Please design the link between a robot's last wrist drive and its bought hand. It is used on both arms, 200 a year. The drive's axis runs along y; the datum is where it meets the forearm's centre line, with z up and the hand below.

The drive's output face is at y = -21.5 and looks to -y. It has a 10 mm spigot, six M2.5 threads on a 15 mm circle from the top, and two 2.5 mm dowels on a 16 mm circle at 30 and 150 degrees. Behind that face the wrist's housing, 52 mm across, stays still while the link swings 90 degrees each way. So does a lid on the arm's outer side, which reaches 35 mm out from the axis and down to z = 5.

The hand's flange is at z = -43, 43 mm across, with a 16 mm pilot and six M3 on a 25 mm circle. A 3.5 mm lead leaves the drive through its spigot, must get to the middle of the hand, and needs a bush of 8 mm outside. A lid over the lead takes two M2.5 screws at x = ±7, z = -20.

The hand holds 5 kg, 123 mm from the axis, in any attitude.

It is an L: a plate on the drive and a flange on the hand. Weight here costs torque in every joint up the arm, so I keep the plate thin, in milled 7075-T6.

The plate is 4.5 mm thick and 32 wide. Its weak place is the 8 mm hole at z = -30, where the lead crosses to the hand. With 5 kg held level, 49 N acts 93 mm from there: 4.6 N·m on 24 mm of remaining width gives 56 MPa. The M2.5 heads stand proud of this plate, as sinking them would leave too little metal.

The flange is 7 mm thick, so that the M3 heads sink into it over a 4 mm floor. Its top is at z = -36, 10 mm clear of the housing that it swings round. Swung fully outward it passes the lid on the arm's outer side with only 36 - 35 = 1 mm to spare, so the flange must not grow thicker upward.

Apart from its two dowel holes the shape is symmetric about x = 0, and it fits either arm.

CAD program (build123d, mm):

```python
"""Hand bracket."""

import math
from types import SimpleNamespace
from build123d import *

ANKLE_Z, KNEE_Z, HIP_ROLL_Z, HIP_Z = 52, 355, 668, 698
WAIST_Z, SHOULDER_Z = 849, 1105
LEG_X, SHOULDER_X = 124, 160
THIGH_Y = -18  # the hip yaw axis runs ahead of the knee
UPPER_ARM, FOREARM, WRIST_LINK, HAND_DROP = 188, 160, 62, 43
ELBOW_Y = -8  # the elbow stands ahead of the arm's axis, so that the arm can fold
ELBOW_Z = SHOULDER_Z - UPPER_ARM
WRIST_Z = ELBOW_Z - FOREARM
WRIST_YAW_Z = WRIST_Z - WRIST_LINK
CROSS_DROP = 17  # from the pitch axis to the roll axis of ankle and waist
CLEARANCE_HOLE = {2: 2.2, 2.5: 2.7, 3: 3.4, 4: 4.5, 5: 5.5}
COUNTERBORE = {2: 4.2, 2.5: 4.8, 3: 6, 4: 7.5, 5: 9}
SLIP = 0.04
BOND = 0.05
DOWEL_FIT = 0.02
RUN_GAP = 0.5
BOARD_T, BOARD_GAP, CAP_SPIGOT, CAP_T, CAP_PILOT_H = 1.6, 2.5, 3, 2, 1.2
AIR_GAP = 0.5
MAGNET_T = 2.5
SUN_COLLAR = 3
ENCODER_LIFT, ENCODER_HEAD_T, ENCODER_GAP, ENCODER_T = 1.5, 0.8, 0.4, 1.2  # the head over the driver board, and the two rings over the head
SIX, SIX_BETWEEN, EIGHT = range(0, 360, 60), range(30, 360, 60), [22.5 + 45 * k for k in range(8)]
OUT_DOWELS = (30, 150)
SOCKETS = {30: SimpleNamespace(length=20, width=8, wall=0.8, high=9, nose=7, hood=7, pin=3.5, pitch=7.2, hole=2.6, pad=4.6, turn=90),
           15: SimpleNamespace(length=14, width=5.4, wall=0.55, high=8, nose=6, hood=5.5, pin=2, pitch=5, hole=1.7, pad=3, turn=0)}


def hollow(name, cable, tube):
    """The clear bore along a module's axis, and the diameters round it. Rings are (bore, outside)."""
    journal = cable + 1.2
    return SimpleNamespace(name=name, cable=cable, tube=tube, bush=cable + 1, journal=journal, hole=cable + 2, sleeve=cable + 2.6, header=cable / 2 + 7.5,
                           output_ring=(journal + BOND, cable + 7), rotor_ring=(cable + 10, cable + 16), head=cable + 18)


WIDE, NARROW = hollow("Wide", 11, 12), hollow("Narrow", 7, 7.5)


def module(name, front_angles=SIX_BETWEEN, relief=None, **sizes):
    """A size of joint module, with the levels that follow from its stack of parts. Dowels are (diameter, length)."""
    m = SimpleNamespace(name=name, front_angles=front_angles, relief=relief, **sizes)
    m.gear_d = m.stator - 1
    m.z_gear = -m.lip - m.bearing[2]
    m.z_carrier = -m.lip - m.pilot
    m.z_shield = m.z_gear - m.gear_len
    m.ring_thread = m.gear_len - (relief[1] if relief else 0)
    m.z_stack = m.z_shield - m.shield - m.winding - 0.5
    m.z_stack_end = m.z_stack - m.stack
    m.z_board = m.z_stack_end - m.winding - BOARD_GAP
    m.z_rings = m.z_board + ENCODER_LIFT + ENCODER_HEAD_T + ENCODER_GAP
    m.z_hub_end = m.z_rings + ENCODER_T
    m.z_disc = m.z_hub_end + m.winding + 0.2
    m.z_ledge = m.z_board - BOARD_T
    m.z_rear = m.z_ledge - CAP_SPIGOT
    m.z_floor = m.z_rear - 0.5
    m.length = CAP_T - m.z_rear
    m.z_back = -m.length - CAP_PILOT_H * bool(m.cap_pilot)
    m.z_socket = m.z_ledge - SOCKETS[m.amps].high
    m.z_out = m.plate + RUN_GAP
    m.z_retainer = m.z_carrier + 2.4 * m.retainer
    m.z_front_bearing = m.z_shield - SUN_COLLAR
    m.z_back_bearing = m.z_disc + 0.8 + m.rotor_bearing[2]
    m.race = (m.bearing[0] + m.bearing[1]) / 2
    m.rotor_bore = m.gap - 2 * (AIR_GAP + MAGNET_T) + (2 if m.stator < 40 else 0)
    m.board_circle = m.stator - 6
    return m


LARGE = module("Large", body=88.4, rim=95, stator=85, stack=16, gap=66, winding=3, bearing=(50, 66, 8), lip=2, pilot=3, nose=63, gear_len=14, ring=68, sun=17, shield=2.5,
               bore=WIDE, rotor_bearing=(17, 26, 5), front=(4, 75), out=(5, 39), retainer=3, rear=(2.5, 90), spigot=24, cap_pilot=0, plate=7, out_plate=9, out_floor=4,
               lengths=dict(front=20, out=22, cap=6), dowels=dict(front=(4, 18), out=(5, 20), rear=(2.5, 12)), dowel_circle=39, amps=30, socket_r=24, terminal=2,
               ratio=25, motor=(2.4, 7), rated=55, peak=160, grams=(330, 66, 205, 230, 9, 85))
MEDIUM = module("Medium", body=74, rim=81, stator=70, stack=16, gap=54, winding=2.5, bearing=(40, 56, 8), lip=1.5, pilot=2.5, nose=53, gear_len=12, ring=56, sun=16, shield=2,
                bore=WIDE, rotor_bearing=(17, 26, 5), front=(3, 63), out=(4, 31), retainer=3, rear=(3, 75.4), spigot=18, cap_pilot=65, plate=6, out_plate=8, out_floor=4,
                lengths=dict(front=20, out=20, cap=8), dowels=dict(front=(3, 16), out=(4, 18), rear=(3, 12)), dowel_circle=31, amps=30, socket_r=19, terminal=2,
                ratio=20, motor=(1.6, 4.8), rated=30, peak=90, grams=(220, 52, 118, 135, 7, 68))
SMALL = module("Small", EIGHT, body=54, rim=60, stator=50, stack=16, gap=35, winding=2.5, bearing=(30, 41, 5), lip=1.5, pilot=2, nose=39, gear_len=11, ring=39.6, sun=10.8, shield=2,
               bore=NARROW, rotor_bearing=(12, 18, 4), front=(2.5, 45.2), out=(4, 22), retainer=2, rear=(2.5, 55), spigot=12, cap_pilot=44, plate=5, out_plate=7, out_floor=3,
               lengths=dict(front=16, out=16, cap=6), dowels=dict(front=(2.5, 12), out=(3, 16), rear=(2.5, 12)), dowel_circle=25, amps=15, socket_r=12, terminal=1.2,
               ratio=32.7, motor=(0.68, 2), rated=20.5, peak=40, grams=(140, 32, 54, 57, 3, 21))
MINI = module("Mini", body=41, rim=46, stator=38, stack=12, gap=27, winding=2, bearing=(20, 31, 5), lip=1.2, pilot=2, nose=29, gear_len=8, ring=29.7, sun=9.9, shield=1.5, relief=(35, 2),
              bore=NARROW, rotor_bearing=(12, 18, 4), front=(2, 34.3), out=(2.5, 15), retainer=2, rear=(2, 42), spigot=10, cap_pilot=0, plate=4, out_plate=4.5, out_floor=4.5,
              lengths=dict(front=12, out=16, cap=6), dowels=dict(front=(2, 12), out=(2.5, 12), rear=(2, 12)), dowel_circle=16, amps=15, socket_r=11, terminal=1.2,
              ratio=29.7, motor=(0.3, 0.9), rated=8.2, peak=13, grams=(58, 11, 20, 22, 2.4, 15))
HIP_FACE_X, HIP_ROLL_FACE, KNEE_FACE, ANKLE_FACE, TILT_FACE = 63, -22, 20, 20, 22
ARM_FACE, WRIST_FACE, WAIST_FACE_Z = 22.5, 17, 803
HIP_DUCT = 42  # the hip roll module's lead runs along it, this far above its inner side
RING_T = 9  # plates that carry a module by its rear cap
THIGH_RING, ARM_RING = -64, -56  # their lower faces, under the joint above
CALF_Y, CALF_DROPS = -6, (-91, -154)  # the two ankle modules, from the knee
TILT_Y, TILT_RISE = -13, 49  # the two waist modules, from the pitch axis: their cranks stay under the deck, and their rods pass behind them
SOLE_T = 10
FOOT_PLATE_T = 9
DECK_Z = 950
SIDE_X = 56
SIDE_T = 6
FRAME_FRONT = -50
FRAME_BACK = 34
TOP_Z = 1146
TOP_T = 5
BACK_T, BAR_T, BAR_Z, NECK_TOP, HEAD_PLATE_T, CAMERA_Y = 4, 5, 1113, 1218, 6, -62
X, Y, Z = Vector(1, 0, 0), Vector(0, 1, 0), Vector(0, 0, 1)
HIP, HIP_ROLL, KNEE, ANKLE = Vector(0, 0, HIP_Z), Vector(LEG_X, 0, HIP_ROLL_Z), Vector(LEG_X, 0, KNEE_Z), Vector(LEG_X, 0, ANKLE_Z)
WAIST, SHOULDER, ELBOW = Vector(0, 0, WAIST_Z), Vector(SHOULDER_X, 0, SHOULDER_Z), Vector(SHOULDER_X, 0, ELBOW_Z)
WRIST, WRIST_YAW = Vector(SHOULDER_X, 0, WRIST_Z), Vector(SHOULDER_X, 0, WRIST_YAW_Z)
CHEST = Vector(0, 0, SHOULDER_Z)
SEATS = {
    "waist yaw": (MEDIUM, Z * WAIST_FACE_Z, Z, -Y),
    "waist crank": (SMALL, WAIST + (TILT_FACE, TILT_Y, TILT_RISE), -X, Y),
    "hip pitch": (LARGE, HIP + X * HIP_FACE_X, X, Y),
    "hip roll": (LARGE, HIP_ROLL + Y * HIP_ROLL_FACE, -Y, -X.rotate(Axis.Y, HIP_DUCT)),
    "hip yaw": (MEDIUM, HIP_ROLL + (0, THIGH_Y, THIGH_RING - MEDIUM.length), -Z, -X),
    "knee": (LARGE, KNEE + X * KNEE_FACE, X, Z),
    "upper ankle crank": (SMALL, KNEE + (ANKLE_FACE, CALF_Y, CALF_DROPS[0]), X, Y),
    "lower ankle crank": (SMALL, KNEE + (-ANKLE_FACE, CALF_Y, CALF_DROPS[1]), -X, Y),
    "shoulder pitch": (MEDIUM, CHEST + X * (SIDE_X + SIDE_T + MEDIUM.length), X, Z),
    "shoulder roll": (SMALL, SHOULDER - Y * ARM_FACE, -Y, -X),
    "shoulder yaw": (SMALL, SHOULDER + Z * (ARM_RING - SMALL.length), -Z, -X),
    "elbow": (SMALL, ELBOW + (ARM_FACE, ELBOW_Y, 0), X, Z),
    "wrist roll": (SMALL, ELBOW + Z * (ARM_RING - SMALL.length), -Z, -Y),
    "wrist pitch": (MINI, WRIST + X * WRIST_FACE, X, Z),
    "wrist yaw": (MINI, WRIST_YAW - Y * WRIST_FACE, -Y, Z),
}
OUTPUT_CLOCKS = {"waist yaw": Y, "hip pitch": Z, "hip roll": Z}  # the side of an output's first screw, where that isn't the socket's
THIN_OUTPUTS = {"shoulder pitch": (7, 3)}  # the roll module lies close beside this plate


def polar(radius, degrees):
    return radius * math.cos(math.radians(degrees)), radius * math.sin(math.radians(degrees))


def seat(joint, origin, level=0, output=False):
    """The plane of a module's front face, or of another level of it or of its output, in the frame of a piece drawn about origin."""
    _, at, way, clock = SEATS[joint]
    return Plane(at - origin + way * level, x_dir=OUTPUT_CLOCKS.get(joint, clock) if output else clock, z_dir=way)


def belt(*wheels):
    """The outline of a belt run anticlockwise round (a, b, radius); a negative radius is a hollow, none a sharp corner."""
    wheels = [(*w, 0)[:3] for w in wheels]
    if len(wheels) == 1:
        return Face(Wire.make_circle(wheels[0][2], Plane((*wheels[0][:2], 0))))
    runs = []
    for (a, b, r), (c, d, s) in zip(wheels, wheels[1:] + wheels[:1]):
        out = math.degrees(math.atan2(d - b, c - a) - math.acos((r - s) / math.hypot(c - a, d - b)))
        runs.append((Vector(a, b) + polar(r, out), Vector(c, d) + polar(s, out), out))
    edges = []
    for (a, b, r), (_, start, before), (end, far, after) in zip(wheels, runs[-1:] + runs, runs):
        if r and (start - end).length > 1e-6:
            sweep = (after - before) % 360 if r > 0 else -((before - after) % 360)
            edges.append(Edge.make_three_point_arc(start, Vector(a, b) + polar(r, before + sweep / 2), end))
        edges.append(Edge.make_line(end, far))
    return Face(Wire(edges))


def both_sides(*wheels):
    """An outline that is symmetric about a = 0, from its right half, bottom to top."""
    return belt(*wheels, *((-w[0], *w[1:]) for w in reversed(wheels) if w[0]))


def prism(axis, start, end, outline):
    """An outline in (y, z), (x, z) or (x, y), drawn out along x, y or z."""
    plane, way = {"x": (Plane.YZ, X), "y": (Plane.XZ, Y), "z": (Plane.XY, Z)}[axis]
    return Solid.extrude(outline.moved(Pos(way * start) * plane.location), way * (end - start))


def pad(axis, start, end, *outlines):
    add([prism(axis, start, end, o) for o in outlines])


def rod(at, way, d, length):
    return Solid.make_cylinder(d / 2, length, Plane(at, z_dir=way))


def drill(spots, way, d, depth):
    """Holes from each spot along way."""
    add([rod(at, way, d, depth) for at in spots], mode=Mode.SUBTRACT)


def counterbore(spots, way, thread, floor, thickness):
    """Screw holes through a plate, from its seating face along way, with the heads sunk to floor."""
    drill(spots, way, CLEARANCE_HOLE[thread], thickness)
    if thickness > floor:
        drill([Vector(at) + way * floor for at in spots], way, COUNTERBORE[thread], thickness - floor)


def circle_of(plane, diameter, angles=SIX):
    return [plane.from_local_coords(polar(diameter / 2, a)) for a in angles]


def level(z):
    return Plane.XY.offset(z)


def output_plate(joint):
    """The thickness of the link on a module's output, and what is left of it under the screws' heads."""
    m = SEATS[joint][0]
    return THIN_OUTPUTS.get(joint, (m.out_plate, m.out_floor))


def output_seat(joint, origin, sunk=True):
    """In a plate: the bore for the spigot of a module's output flange, its two dowels and its screws."""
    m, (thickness, floor) = SEATS[joint][0], output_plate(joint)
    face = seat(joint, origin, m.z_out, output=True)
    drill([face.origin], face.z_dir, m.spigot + SLIP, thickness)
    counterbore(circle_of(face, m.out[1]), face.z_dir, m.out[0], floor if sunk else thickness, thickness)
    drill(circle_of(face, m.dowel_circle, OUT_DOWELS), face.z_dir, m.dowels["out"][0] + DOWEL_FIT, thickness)


def output_level(joint, origin):
    """Where a module's output face lies along its own axis, in the frame of a piece."""
    m, _, way, _ = SEATS[joint]
    return seat(joint, origin, m.z_out).origin.dot(Vector(*map(abs, way)))


FOOT = ANKLE - Z * CROSS_DROP
COVER_THREAD = 2.5
POST_X = (41.5, 55)
THIGH_PLATE = output_level("hip roll", HIP_ROLL) - LARGE.out_plate
THIGH_WEB = KNEE_FACE + LARGE.plate
SHIN_HALF = ANKLE_FACE + SMALL.plate
RING_FLAT = 30.3
KNEE_PLATE = output_level("knee", KNEE) + LARGE.out_plate
ARM_PLATE = ARM_FACE + SMALL.z_out + SMALL.out_plate
WRIST_PLATE = WRIST_FACE + MINI.z_out + MINI.out_plate
RING_MID = ARM_RING + RING_T / 2
TOP_FACE = TOP_Z + TOP_T
SIDE_FACE = SIDE_X + SIDE_T
SHIN_SLOPE = 14  # the front of the lower shin leans by this angle
SHIN_FRONT = Plane((0, -33, -208), x_dir=X, z_dir=-Y.rotate(Axis.X, SHIN_SLOPE))
FOOT_TOP, FOOT_EDGE = SOLE_T + FOOT_PLATE_T - FOOT.Z, 34
HAND_CIRCLE = 25
HAND_PILOT = 16
TONGUE_X, TONGUE_Z = (30.4, 33.4), -88  # on the forearm's bracket, for the long cover's far end
FOUR = range(45, 360, 90)
HAND_HOLE_Z = -30
LINK_CAP_END = 5 - WRIST_LINK


def spoke(degrees, radius, z):
    way = Vector(*polar(1, degrees))
    return way * radius + Z * z, way


def pair(x, y, z, way):
    return [(Vector(s * x, y, z), Vector(s * way.X, way.Y, way.Z)) for s in (1, -1)]


MOUNTS = {
    "pelvis front": pair(POST_X[1], -18, 80, X), "pelvis back": pair(POST_X[1], 18, 80, X),
    "upper thigh front": pair(19.5, THIGH_PLATE, 0, -Y), "upper thigh back": pair(7, THIGH_Y + 38, THIGH_RING + RING_T / 2, Y),
    "thigh front": [(Vector(THIGH_WEB, -27, z), X) for z in (95, 160)], "thigh back": [(Vector(THIGH_WEB, -2, z), X) for z in (95, 160)],
    "knee cap": [(Vector(KNEE_PLATE, *polar(24, angle)), X) for angle in FOUR],
    "shin front": pair(SHIN_HALF, -33, sum(CALF_DROPS) / 2, X), "shin back": [(Vector(x, 16, sum(CALF_DROPS) / 2 + 1), Y) for x in (-11, -1)],
    "ankle panel": [(SHIN_FRONT.from_local_coords((u, 0)), SHIN_FRONT.z_dir) for u in (-8, 8)],
    "shoe toe": pair(FOOT_EDGE, -70, FOOT_TOP - FOOT_PLATE_T / 2, X), "shoe heel": pair(FOOT_EDGE, 0, FOOT_TOP - FOOT_PLATE_T / 2, X),
    "cap front": [spoke(-30, RING_FLAT, RING_MID), (Vector(10, -ARM_PLATE, -30), -Y)], "cap back": [spoke(30, RING_FLAT, RING_MID), spoke(90, RING_FLAT, RING_MID)],
    "sleeve": [spoke(150, RING_FLAT, RING_MID), spoke(210, RING_FLAT, RING_MID)],
    "elbow front": [(Vector(18.5, -12, z), -Y) for z in (52, 63)], "elbow back": [(Vector(18.5, 12, z), Y) for z in (52, 63)],
    "forearm outer": [(Vector(ARM_PLATE, *polar(19, angle)) + Y * ELBOW_Y, X) for angle in (30, 90, 150)] + [(Vector(TONGUE_X[1], 0, TONGUE_Z), X)],
    "forearm inner": [spoke(120, RING_FLAT, RING_MID), spoke(240, RING_FLAT, RING_MID)],
    "wrist link cap": [(Vector(WRIST_PLATE, -3, z), X) for z in (-22, LINK_CAP_END + 9)], "hand link cap": pair(7, -WRIST_PLATE, -20, -Y),
    "breastplate": pair(80, FRAME_FRONT - BAR_T, BAR_Z, -Y), "flank": [(Vector(SIDE_FACE, -43, z), X) for z in (1017, 1039)],
    "back": pair(80, FRAME_BACK + BACK_T, 1062, Y) + pair(40, FRAME_BACK + BACK_T, 1116, Y), "breastplate feet": pair(38, -45, DECK_Z, -Z),
    "belly front": pair(TILT_FACE, -42, DECK_Z - 6, -Y), "belly back": pair(TILT_FACE, 30, DECK_Z - 5, Y),
    "neck": pair(38, 0, TOP_FACE, Z), "face": pair(14, CAMERA_Y, 1263, -Y), "helmet": pair(14, 30, NECK_TOP + HEAD_PLATE_T / 2 + 1, Y),
}

top = 7 - HAND_DROP
with BuildPart() as bracket:
    pad("z", -HAND_DROP, top, both_sides((16, -WRIST_PLATE), (0, 0, 24)))
    pad("y", -WRIST_PLATE, MINI.out_plate - WRIST_PLATE, both_sides((16, top), (0, 0, 16)))
    output_seat("wrist yaw", WRIST_YAW)
    drill([Z * -HAND_DROP], Z, HAND_PILOT + SLIP, 7)
    counterbore(circle_of(level(-HAND_DROP), HAND_CIRCLE), Z, 3, 4, 7)
    drill([(0, -WRIST_PLATE, HAND_HOLE_Z)], Y, NARROW.bush + BOND, MINI.out_plate)  # cable
    drill([at for at, _ in MOUNTS["hand link cap"]], Y, COVER_THREAD, MINI.out_plate)

result = bracket.part
```
